- Closes the end of a carriage, holds two felt wipers and meets the end-of-travel buffer.
- Buffer: 10 mm across, centred at x = 0, y = -24, up to 1500 N. Datum: rail centre x = 0; pulley-axis plane y = 0, front negative.
- Carriage end: 106 mm wide, y = -36.5 to -1.5; from y = -14.5 to -1.5 it is hollow between side walls of 2.7 mm. A notch 49 mm wide is open behind the buffer's spot, with ledges 25.6 mm apart in it at y = -26 to -23. M3 threads at x = ±37.5, y = -26.5.
- A screw at x = 0, y = -30.5 must be reached with a 4 mm key.
- Rail and belt pass through: guide shafts of 8 mm at x = ±22.5, y = -8; belt back at y = -16.85.
- Felts: 4 mm thick, x = 24.5 to 35 each side, y = -21 to -3, to be squeezed about 15 %.
- A tool plate lies at y = -37 and must not touch.
- 1200 a year.

This looks like a cover but works as a beam: the buffer strikes it in the middle of a 49 mm gap. Taken as freely supported, 1500 N gives 1500 × 49 / 4 = 18,400 N mm. Over the belt the cap is 18.35 mm high, and the key hole takes 5.5 mm of that. At 6 mm thick the stress is about 240 MPa, just under the yield of 6061-T6. At 5 mm it would be over 340 MPa, so 6 mm stays, milled from solid. The ledges in the notch hold the cap nearer the buffer; the sum does not count on them, so it is on the safe side.

The opening clears shafts and belt by 0.8 mm. Two pockets, 3.4 mm deep, let the 4 mm felts reach the shafts. The carriage alone would back them only from y = -21 to -14.5. Over the other 11.5 mm of their 18 mm, beside the shafts, it is hollow, so there the felts would miss the 15 %, and the shafts could drag them out of their pockets. So a zinc-plated steel sheet 1 mm thick, with the cap's outline, screw holes and key hole but no pockets, goes between cap and carriage. Against it the felts are squeezed by 15 % as far as the floors of their pockets reach; only the 2.8 mm that stand out into the opening, to meet the shafts, are free. The sheet is a piece of its own, and the model below draws it from the cap's outline.

The sheet sets the cap 1 mm further out, so the carriage meets each buffer 1 mm sooner. That leaves 16 mm after a limit sensor trips, and braking takes up to 14 mm.

Two sunk M3 screws are enough, since the blow presses the cap onto the carriage. At 8 mm long they pass 2.5 mm of cap and 1 mm of sheet, and hold in the carriage by 4.5 mm. The front edge lies at y = -36, 1 mm behind the tool plate.

The model, in CadQuery:

```python
"""End cap, with the sheet that backs its felts. z = 0 is the cap's face on the sheet.

The cap bridges the clamp's notch, and takes the buffer's blow.
"""

from math import pi
import cadquery as cq

SIDES = (1, -1)
CLEARANCE = {3: 3.4, 4: 4.5, 5: 5.5, 6: 6.6, 8: 9}
TEETH, BELT_PITCH = 20, 5
BELT_WEB = 1.5
CORD_OFFSET = 0.57
PITCH_R = TEETH * BELT_PITCH / (2 * pi)
PULLEY_R = round(PITCH_R - CORD_OFFSET, 2)
BELT_BACK = -PULLEY_R - BELT_WEB
HEAD_W = 48
ROD_D = 8
ROD_X = 22.5
CARRIAGE_W = 106
CARRIAGE_FACE = -37
CARRIAGE_BACK = -1.5
ROLLER_REACH = 15
ROLLER_X = ROD_X + ROLLER_REACH
CAP_T, CAP_GAP, CAP_R, CAP_WELL = 6, 0.8, 3.5, (6.5, 3.5)
CAP_FRONT = CARRIAGE_FACE + 1  # a tool plate lies on the face strips alone
CAP_SCREWS = [(s * ROLLER_X, -26.5) for s in SIDES]
KEY_HOLE_D = 5.5  # lets a 4 mm key through to the tension screw
WIPER_X = (HEAD_W / 2 + 0.5, 35)
WIPER_Y = (-21, -3)
WIPER_POCKET = 3.4
WIPER_R = 2.5
TENSION_Y = -30.5


def both_halves(right):
    return right + [(-x, y) for x, y in reversed(right)]


def cap_blank():
    x, mouth, roof = CARRIAGE_W / 2, ROD_X + ROD_D / 2 + CAP_GAP, BELT_BACK - CAP_GAP
    return (
        cq.Workplane("XY")
        .polyline(both_halves([(x, CAP_FRONT), (x, CARRIAGE_BACK), (mouth, CARRIAGE_BACK), (mouth, roof)]))
        .close()
        .extrude(CAP_T)
        .edges("|Z").edges(">>Y[1]").fillet(CAP_R)
        .edges("|Z and (<X or >X)").fillet(1)
    )


def wiper_pockets():
    x, y = (ROD_X + WIPER_X[1]) / 2, sum(WIPER_Y) / 2
    return (
        cq.Workplane("XY")
        .pushPoints([(s * x, y) for s in SIDES])
        .rect(WIPER_X[1] - ROD_X, WIPER_Y[1] - WIPER_Y[0])
        .extrude(WIPER_POCKET)
        .edges("|Z").fillet(WIPER_R)
    )


cap = (
    cap_blank()
    .cut(wiper_pockets())
    .faces(">Z").workplane(origin=(0, 0, 0))
    .pushPoints(CAP_SCREWS)
    .cboreHole(CLEARANCE[3], *CAP_WELL)
    .faces(">Z").workplane(origin=(0, 0, 0))
    .pushPoints([(0, TENSION_Y)])
    .hole(KEY_HOLE_D)
)

result = cap
```
